- Job: turn a vacuum valve's disc through 90° from a hub outside, and seal against the air. Heights run from the pipe's axis, offsets from the stem's own axis.
- Body: blind pivot hole 8 from −20 to −30; pipe bore 40; hole 8.3 up to 21; seal bore 10 up to 28.8. Bush, bore 10, from 29 to 34.
- Seals: two O-rings 7.1 × 1.8, squeezed 15 to 25%.
- Disc: its 38.3 clamp plate lies flat at offset +2. Two M3 × 10 cap screws at heights ±8, heads 5.5, must enter threads starting at +3.3 by 3.5 or more.
- Hub: D-shaped hole 10, flat at −4, from 33.25 to 43.75. Opposite, at 40.25, a 90° cone-point M6 screw fixes the height.
- Loads: 12.4 N m bending at the hub, 1,190 N sideways at the bush, 112 N from the disc.
- Vacuum and mildly corrosive gas below the seals; no trapped air. −30 to 150 °C.
- 1,500 a year.

Bending decides the material. The ring grooves leave a 7.2 mm core, where 12.4 N m makes up to 340 MPa. That is beyond 304's yield, so the stem is 17-4PH bar, bought aged.

Both journals, 9.95 and 7.95 mm, and the grooves are turned in one chucking to run true. The grooves are 2.4 mm wide: the rings are squeezed 22% and fill about three quarters of them. Beside the rings the stem drops to 9.8 mm, so the bush guides it and the seal bore doesn't.

Flats are then milled. The disc's bed at +2 is 40 mm long, so it supports the 38.3 mm plate from edge to edge. The flat for the screw heads at −3 lets the screws enter their threads by 3.7 mm. A flat at the top takes the hub's drive, and a conical dimple opposite takes the set screw. The tip ends 3 mm above the hole's floor, and a flat along it lets the air out.

The part in CadQuery (millimetres):

```python
"""Stem."""

import cadquery as cq

PLAY = 0.05  # running and slip fits, taken off the shaft
EDGE = 0.3  # broken edges
LIP_BREAK = 0.15  # broken edges of O-ring grooves
CHAMFER = 0.5
FLAT_Z = 33
SEAT_D = 40  # the pipe's bore where the stem crosses it
STEM_BORE, SEAL_FLOOR = 10, 21  # the stem's rings seal in this bore
PIVOT_BORE = 8
BUSH_DEPTH = 4.2
BED_X = 2  # the clamp plate's back, from the stem's axis
SCREW_SPAN = 16
SCREW_HOLE = 3.2  # play round the M3 screws, so that the disc's own O-ring can centre it in the pipe
SCREW_Z = (-SCREW_SPAN / 2, SCREW_SPAN / 2)
HUB_GAP = 0.25
HUB_Z = FLAT_Z + HUB_GAP
SET_M = 6
SET_Z = 7
SOCKET_X = -4
STEM_D, PIVOT_D = STEM_BORE - PLAY, PIVOT_BORE - PLAY
STEM_TIP, STEM_TOP = -27, 43.5  # the lathe's centre hole stays in the tip
LAND_D, LAND_Z = 9.8, (SEAL_FLOOR + 0.3, FLAT_Z - BUSH_DEPTH)  # beside its rings the stem clears the bore
BED_L = SEAT_D  # flat that the disc lies on; its shoulders lie in the walls, clear of the disc's own O-ring
STEP_X, STEP_L = -3, 26  # flat under the screws' heads
DRIVE_X, DRIVE_L = SOCKET_X + PLAY / 2, 9.8  # flat in the hub
DIMPLE_X, DIMPLE_Z = 3.2, HUB_Z + SET_Z  # apex of the set screw's seat, which fixes the stem's height in the hub
VENT_Y, VENT_L = 3.6, 10  # flat on the tip's unloaded side, which vents the blind pivot hole
GLAND_D = 7.2
GLAND_W = 2.4
GLAND_Z = (23.4, 26.7)

section = [
    (0, STEM_TIP),
    (PIVOT_D / 2 - CHAMFER, STEM_TIP),
    (PIVOT_D / 2, STEM_TIP + CHAMFER),
    (PIVOT_D / 2, LAND_Z[0]),
    (LAND_D / 2 - LIP_BREAK, LAND_Z[0]),
    (LAND_D / 2, LAND_Z[0] + LIP_BREAK),
]
for z in GLAND_Z:
    low, high = z - GLAND_W / 2, z + GLAND_W / 2
    section += [
        (LAND_D / 2, low - LIP_BREAK),
        (LAND_D / 2 - LIP_BREAK, low),
        (GLAND_D / 2, low),
        (GLAND_D / 2, high),
        (LAND_D / 2 - LIP_BREAK, high),
        (LAND_D / 2, high + LIP_BREAK),
    ]
section += [
    (LAND_D / 2, LAND_Z[1] - EDGE),
    (STEM_D / 2, LAND_Z[1]),
    (STEM_D / 2, STEM_TOP - CHAMFER),
    (STEM_D / 2 - CHAMFER, STEM_TOP),
    (0, STEM_TOP),
]
stem = cq.Workplane("XZ").polyline(section).close().revolve(360, (0, 0, 0), (0, 1, 0))

flats = (
    cq.Workplane("XZ")
    .moveTo(BED_X + STEM_D / 2, 0).rect(STEM_D, BED_L)
    .moveTo(STEP_X - STEM_D / 2, 0).rect(STEM_D, STEP_L)
    .moveTo(DRIVE_X - STEM_D / 2, STEM_TOP - DRIVE_L / 2).rect(STEM_D, DRIVE_L)
    .extrude(STEM_D, both=True)
)
vent = cq.Workplane("XY", origin=(0, VENT_Y, STEM_TIP)).box(
    STEM_D, STEM_D, VENT_L, centered=(True, False, False)
)
screws = (
    cq.Workplane("YZ")
    .pushPoints([(0, z) for z in SCREW_Z])
    .circle(SCREW_HOLE / 2)
    .extrude(STEM_D, both=True)
)
dimple = cq.Workplane(
    obj=cq.Solid.makeCone(
        0, SET_M / 2, SET_M / 2, pnt=cq.Vector(DIMPLE_X, 0, DIMPLE_Z), dir=cq.Vector(1, 0, 0)
    )
)

result = stem.cut(flats).cut(vent).cut(screws).cut(dimple)
```
